Under the drone's flat belly, at 14.2 mm above the floor, hang a video board and a camera that looks down. This piece carries and encloses them.

Datum: floor under the rotors' centre, x forward.
- Belly: four bosses at (6.3, ±9.5) and (28.7, ±6.5) end at z 9.2 and take 1.7 × 5 tapping screws from below.
- Video board: 17 × 28 × 0.8, centred at x 17.5, underside at z 11, 1.4 × 4 screws at y ±11. It gives off about 1 W. The camera's barrel, 5.1 across, points down from its middle.
- Lens guard, clipped on from the front by hand: its rear edge stands at x 42.2, its base at z 10.2. Two prongs, 1.1 thick, run back from it at y ±13.2, between z 10.2 and 12.8, with inward barbs of 0.4 at x 37.4. It must stop here, not on the front camera.

Keep 5 mm off the floor. 50,000 a year.

The piece is a shallow tub with a catch on its front, moulded in ABS and pulled straight down. The tub is 34 × 33, with 1.2 mm walls leaning 1.5°, and its floor is at z 6.5. Six ribs outside reach down to 5.9.

Each belly screw sits in a well with its head at z 8; the boss round it meets the belly's boss at 9.2, so the screw clamps plastic to plastic. Two posts hold the video board at z 11. The downward camera looks through a 5.4 hole, and six slots, 7 × 1.2, let the board's warm air out.

For the guard, a shelf 1.2 thick runs forward to x 42.15, over the prongs. Under it stands a hollow head, 25.2 wide, that the prongs clasp with 0.05 a side. Behind x 37.4 the head narrows, and the barbs snap in there. The guard's base butts on the head's front, so a knock on the guard goes into this cover and the belly.

The part in CadQuery (millimetres):

```python
"""Belly cover. Holds the video board and the downward camera."""

import math
import cadquery as cq

WALL = 1.2
DRAFT = 0.7
PLAY = 0.2
BODY_SCREW, SMALL_SCREW = (1.7, 5, 1.35, 1.9, 3.2, 1.4), (1.4, 4, 1.1, 1.6, 2.7, 1.15)
REAR_Z = 17
SEAT_H = 2.8
BELLY_Z = REAR_Z - SEAT_H
BELLY = (1, 35, 16.5, 3)  # from x, to x, half width, corner
BELLY_LOW = 6.5
BELLY_SCREWS, BELLY_SEAT = [(6.3, 9.5), (28.7, 6.5)], BELLY_LOW + 1.5
WIFI_X, WIFI_Z, WIFI_SCREW, MODULE_T = 17.5, 11, 11, 0.8
PRONG_Y = 13.2
PRONG_T = 1.1
PRONG_H = 2.6
PRONG_CATCH = 4.6
GUARD_MOUTH, GUARD_LOW = 42, BELLY_Z - WALL - PLAY - PRONG_H  # its x and its base's z on the aircraft, when fitted


def tan(degrees):
    return math.tan(math.radians(degrees))


def drawn(plan, z0, z1, draft=DRAFT):
    """A solid from z0 to z1, narrowing by its draft; plan(inset) gives its sketch."""
    end = plan(abs(z1 - z0) * tan(draft)).moved(cq.Location((0, 0, z1 - z0)))
    return cq.Workplane("XY", origin=(0, 0, z0)).placeSketch(plan(0), end).loft(ruled=True)


def prism(x0, x1, y0, y1, r, z0, z1, draft=DRAFT):
    """A rounded rectangle drawn from z0 to z1, narrowing by its draft."""

    def plan(inset):
        return cq.Sketch().rect(x1 - x0 - 2 * inset, y1 - y0 - 2 * inset).vertices().fillet(r - inset)

    return drawn(plan, z0, z1, draft).translate(((x0 + x1) / 2, (y0 + y1) / 2, 0))


def posts(points, z0, z1, d, draft=DRAFT):
    """Round bosses or core pins, d across at z0, narrowing toward z1."""
    height = abs(z1 - z0)
    cone = cq.Solid.makeCone(d / 2, d / 2 - height * tan(draft), height, cq.Vector(0, 0, 0), cq.Vector(0, 0, z1 - z0))
    return cq.Workplane("XY", origin=(0, 0, z0)).pushPoints(points).eachpoint(lambda loc: cone.moved(loc))


def pairs(*points):
    return [(x, side * y) for x, y in points for side in (1, -1)]


def belly_skin(wall=0):
    x0, x1, half, r = BELLY
    skin = prism(x0 + wall, x1 - wall, wall - half, half - wall, r - wall, BELLY_Z + wall, BELLY_LOW + wall, draft=1.5)
    return skin.faces("<Z").edges().fillet(2 - wall)


def guard_seat():
    """On the belly cover's front: a shelf over the guard's prongs, and under it the head that they clasp and that the guard's base butts on"""
    front, head, catch, top = GUARD_MOUTH + 0.15, PRONG_Y - PRONG_T / 2 - 0.05, GUARD_MOUTH - PRONG_CATCH, BELLY_Z - WALL

    def plan(inset):
        shift = inset * tan(22.5)  # at the ends of the 45 degree catch
        half = [
            (front - inset, head - inset),
            (catch + shift, head - inset),
            (catch - 0.6 + shift, head - 0.6 - inset),
            (BELLY[1] - 0.8 + inset, head - 0.6 - inset),
        ]
        points = half + [(x, -y) for x, y in reversed(half)]
        return cq.Sketch().polygon(points + points[:1]).vertices(">X").fillet(1 - inset)

    shelf = prism(BELLY[1] - 1.1, front, -PRONG_Y - 1.2, PRONG_Y + 1.2, 1, BELLY_Z, top, 0)
    hollow = prism(BELLY[1] + 0.1, front - WALL, 1.8 - head, head - 1.8, 0.6, top, GUARD_LOW - 2, -DRAFT)
    return shelf.union(drawn(plan, top, GUARD_LOW - 0.4).cut(hollow))


cover = belly_skin().union(guard_seat()).cut(belly_skin(WALL))

bosses = (
    cq.Workplane("XY", origin=(0, 0, BELLY_LOW + 0.5))
    .pushPoints(pairs(*BELLY_SCREWS))
    .circle(5.7 / 2)
    .extrude(BELLY_SEAT + WALL - BELLY_LOW - 0.5)
)
wifi_screws = pairs((WIFI_X, WIFI_SCREW))
cover = cover.union(bosses).union(posts(wifi_screws, BELLY_LOW + 0.5, WIFI_Z, 3.3))
for y in (-12.6, -9.6, -6.2, 6.2, 9.6, 12.6):
    cover = cover.union(prism(WIFI_X - 7.5, WIFI_X + 6.5, y - 0.5, y + 0.5, 0.4, BELLY_LOW + 0.5, BELLY_LOW - 0.6, 2))

cover = cover.cut(posts(pairs(*BELLY_SCREWS), BELLY_SEAT, BELLY_LOW - 2, BODY_SCREW[4] + 0.3, -2))
cover = cover.cut(
    cq.Workplane("XY", origin=(0, 0, WIFI_Z))
    .pushPoints(wifi_screws)
    .circle(SMALL_SCREW[2] / 2)
    .extrude(MODULE_T - SMALL_SCREW[1] - 0.5)
)
openings = (
    cq.Workplane("XY", origin=(0, 0, BELLY_LOW))
    .pushPoints(pairs(*BELLY_SCREWS))
    .circle(BODY_SCREW[3] / 2)
    .pushPoints([(WIFI_X, 0)])
    .circle(2.7)
    .pushPoints([(8, -3.6), (8, -1.2), (8, 1.2), (8, 3.6), (27.5, 1.2), (27.5, -1.2)])
    .slot2D(7, 1.2)
    .extrude(3)
)
result = cover.cut(openings)
```
